This block hangs under a laser welding head and holds the focusing lens and the window that protects it from spatter. Both must slide out sideways for cleaning. Depths are from the head's flat underside, with the beam at x = 0, y = 0.

- Head: a 20 mm beam hole, and M3 threads 8 mm deep at x = −9 and 18.5, y = ±19.5.
- Two like drawers, each 30 × 8 mm with 3.5 mm corners, come in from the −x side and reach from x = −23 to 15. Their face plates are 46 × 17 mm, with M2.5 screws at y = ±19.5. The lens drawer's middle lies 11 mm deep; the window goes below it.
- The window drawer carries a sprung ring seal, 20 mm inside and 25 outside, that presses upward.
- Nozzle tube: M24 × 1, 7 mm spigot, from below.
- Shield gas at 0.1 bar comes through an M6 fitting and must enter below the window.

No dust may reach the lens. We need 800 a year.

Slots, ports and threads come from four sides, so I mill the block from solid 6061. It is 46 × 48 mm and 49 mm high, and it is anodised.

The drawers' slots are 0.3 mm larger than the drawers and blind, with 7.5 mm of wall behind them, so from the sides dust has only the gasketed mouths to enter by. The window's slot lies 29 mm deep. Between the slots the beam's bore narrows to 18 mm. That leaves a flat roof for the 20 mm ring seal; a 20 mm bore would put its inner edge on a corner. Chamfered mouths let the seal slide in unhurt.

Gas enters 37.5 mm deep, below the window, and leaves with the beam through the M24 thread.

Four M3 × 30 screws come from below, with their heads sunk 25 mm. The front pair sits at x = −9, behind the drawers' own screws. An O-ring groove in the top face seals the block to the head.

The model, in OpenSCAD:

```openscad
// Focus block.

$fn = 96;
eps = 0.2;

PITCH = [[2.5, 0.45], [6, 1], [24, 1]];  // M24 is a fine thread, for optics
CLEAR_M3 = 3.4;  // ISO 273, medium
O_RING_DEPTH = 0.77;  // in cords
O_RING_GROOVE = 1.35;
RUN_OUT = 3;  // pitches of drilled hole under a thread

OPTIC_THREAD = 24;
FOCUS_BLOCK = [46, 48, 49];
FOCUS_SCREWS = [for (y = [-19.5, 19.5], x = [-9, 18.5]) [x, y]];
DRAWERS = [-11, -29];
DRAWER_W = 30;
DRAWER_T = 8;
DRAWER_END = 15;
DRAWER_SCREWS = [[-19.5, 0], [19.5, 0]];
DRAWER_SLOT = [DRAWER_W + 0.3, DRAWER_T + 0.3];
DRAWER_SLOT_R = 3.5;
DRAWER_LEAD = 1;
WINDOW_ROOF = DRAWERS[1] + DRAWER_SLOT[1] / 2;
BEAM_BORE = 18;
BEAM_LEAD = 0.7;
BLOCK_SEAL = [24, 2];
GAS_PORT = [6, -FOCUS_BLOCK[1] / 2, -37.5];

// The cutters below go down from z = 0, with their mouths facing +z.

module flat_hole(d, depth) {
    translate([0, 0, -depth]) cylinder(d = d, h = depth + eps);
}

module drilled_hole(d, depth) {
    r = d / 2;
    rotate_extrude()
        polygon([[0, -depth - r * tan(20)], [r, -depth], [r, eps], [0, eps]]);
}

module tapped_hole(d, depth) {
    pitch = lookup(d, PITCH);
    r = d / 2;
    low = r - pitch / 2;
    end = depth + RUN_OUT * pitch;
    rotate_extrude()
        polygon([[0, -end - low * tan(20)], [low, -end], [low, -depth],
                 [r, -depth], [r, eps], [0, eps]]);
}

// lead: the chamfer at its mouth
module bore(d, depth, lead) {
    r = d / 2;
    rotate_extrude()
        polygon([[0, -depth], [r, -depth], [r, -lead], [r + lead + eps, eps], [0, eps]]);
}

// A groove for an O-ring in a flat face, inside the screws.
module face_groove(seal) {
    d = seal[0];
    cord = seal[1];
    translate([0, 0, -O_RING_DEPTH * cord])
        difference() {
            cylinder(d = d + 2 * O_RING_GROOVE * cord, h = O_RING_DEPTH * cord + eps);
            translate([0, 0, -eps]) cylinder(d = d, h = O_RING_DEPTH * cord + 3 * eps);
        }
}

// A rounded slot, straight or flared from r1 to r2
module slot_prism(h, r1, r2) {
    hull()
        for (x = [-1, 1], y = [-1, 1])
            translate([x * (DRAWER_SLOT[0] / 2 - DRAWER_SLOT_R),
                       y * (DRAWER_SLOT[1] / 2 - DRAWER_SLOT_R), 0])
                cylinder(r1 = r1, r2 = r2, h = h);
}

// From its floor at z = 0 up to its mouth
module drawer_pocket(height) {
    slot_prism(height + 1, DRAWER_SLOT_R, DRAWER_SLOT_R);
    translate([0, 0, height - DRAWER_LEAD - eps])
        slot_prism(DRAWER_LEAD + 2 * eps, DRAWER_SLOT_R - eps, DRAWER_SLOT_R + DRAWER_LEAD + eps);
}

module face_minus_x() {
    rotate([0, -90, 0]) rotate(90) children();
}

module focus_block() {
    difference() {
        translate([-FOCUS_BLOCK[0] / 2, -FOCUS_BLOCK[1] / 2, -FOCUS_BLOCK[2]])
            cube(FOCUS_BLOCK);

        // Top window and its seal
        flat_hole(20, -DRAWERS[0]);
        face_groove(BLOCK_SEAL);

        // Beam path, from below; the wide bore opens into the lower drawer
        translate([0, 0, -FOCUS_BLOCK[2] - eps])
            cylinder(d = 20, h = FOCUS_BLOCK[2] + DRAWERS[1] + eps);
        translate([0, 0, WINDOW_ROOF]) rotate([180, 0, 0])
            bore(BEAM_BORE, DRAWERS[0] - WINDOW_ROOF, BEAM_LEAD);
        translate([0, 0, -FOCUS_BLOCK[2]]) rotate([180, 0, 0])
            tapped_hole(OPTIC_THREAD, 8);

        // Screws down through the block, with their heads in deep holes from below
        for (p = FOCUS_SCREWS) translate(p) {
            translate([0, 0, -FOCUS_BLOCK[2]]) rotate([180, 0, 0]) flat_hole(6, 25);
            drilled_hole(CLEAR_M3, 25);
        }

        // Drawers
        for (z = DRAWERS) {
            translate([DRAWER_END + 0.5, 0, z]) face_minus_x()
                drawer_pocket(DRAWER_END + 0.5 + FOCUS_BLOCK[0] / 2);
            translate([-FOCUS_BLOCK[0] / 2, 0, z]) face_minus_x()
                for (p = DRAWER_SCREWS) translate(p) tapped_hole(2.5, 6);
        }

        translate(GAS_PORT) rotate([90, 0, 0]) tapped_hole(6, 17);
    }
}

focus_block();
```
